The rear end of a robot's spring cylinder has an opening that is used only at assembly and service. It needs a closure that keeps dirt and weld spatter off the springs.
- The end plate is flat, with a 110 mm opening in its middle.
- It has four M6 threads on a 150 mm circle, at 45° to the horizontal.
- Two M12 service threads, on a 146 mm circle midway between the M6 threads, go right through the plate and must be closed too.
- Nothing inside stands out beyond the plate, and the closure carries no load.
- A mechanic takes it off with hand tools.
- 500 a year.

With no load and a round shape, this can be turned from aluminium bar and drilled. It needs no mould or press tool, and paint finishes it.

The rim has to cover the opening and both service threads. The threads reach out to 158 mm across, so the rim runs from 124 to 170 mm and shuts them under the same face. It is 7 mm thick, with a 1 mm spot face under each of the four M6 heads, which leaves 6 mm clamped.

Inside the rim the cap rises in a cone to a flat top, 20 mm high and 4 mm thick. No gasket is fitted: it keeps out dirt and spatter but won't hold back standing water, which the brief doesn't ask.

CAD program (FreeCAD, mm):

```python
"""Balancer cap."""

import math
import FreeCAD as App
import Part
from FreeCAD import Vector


def polar(radius, angle):
    return radius * math.cos(math.radians(angle)), radius * math.sin(math.radians(angle))


def circle_of(count, diameter):
    """Evenly spaced places; they straddle the x axis."""
    return tuple(polar(diameter / 2, 180 / count + 360 * k / count) for k in range(count))


STOCK = 3
CLEARANCE = {3: 3.4, 4: 4.5, 5: 5.5, 6: 6.6, 8: 9, 10: 11, 12: 13.5, 16: 17.5}
HEAD = {3: 5.5, 4: 7, 5: 8.5, 6: 10, 8: 13, 10: 16, 12: 18, 16: 24}  # ISO 4762
CAP_BOLTS = circle_of(4, 150)
size, grip, sunk = 6, 6, 1


def turn(profile):
    """Revolves (radius, z) about the z axis."""
    points = [Vector(r, 0, z) for r, z in profile]
    face = Part.Face(Part.makePolygon(points + points[:1]))
    return face.revolve(Vector(0, 0, 0), Vector(0, 0, 1), 360)


def cleared(spots):
    """Screw holes and counterbores in the piece over the joint face."""
    cuts = []
    for x, y in spots:
        cuts.append(Part.makeCylinder((HEAD[size] + 1) / 2, sunk + STOCK, Vector(x, y, grip)))
        cuts.append(Part.makeCylinder(CLEARANCE[size] / 2, grip + sunk + STOCK, Vector(x, y, -STOCK)))
    return cuts


CAP_PROFILE = [(62, 0), (85, 0), (85, 6), (84, 7), (66, 7), (42, 20), (0, 20), (0, 16), (40, 16), (62, 4)]
CAP_CUTS = cleared(CAP_BOLTS)

piece = turn(CAP_PROFILE)
for cut in CAP_CUTS:
    piece = piece.cut(cut)

result = piece
Part.show(result)
```
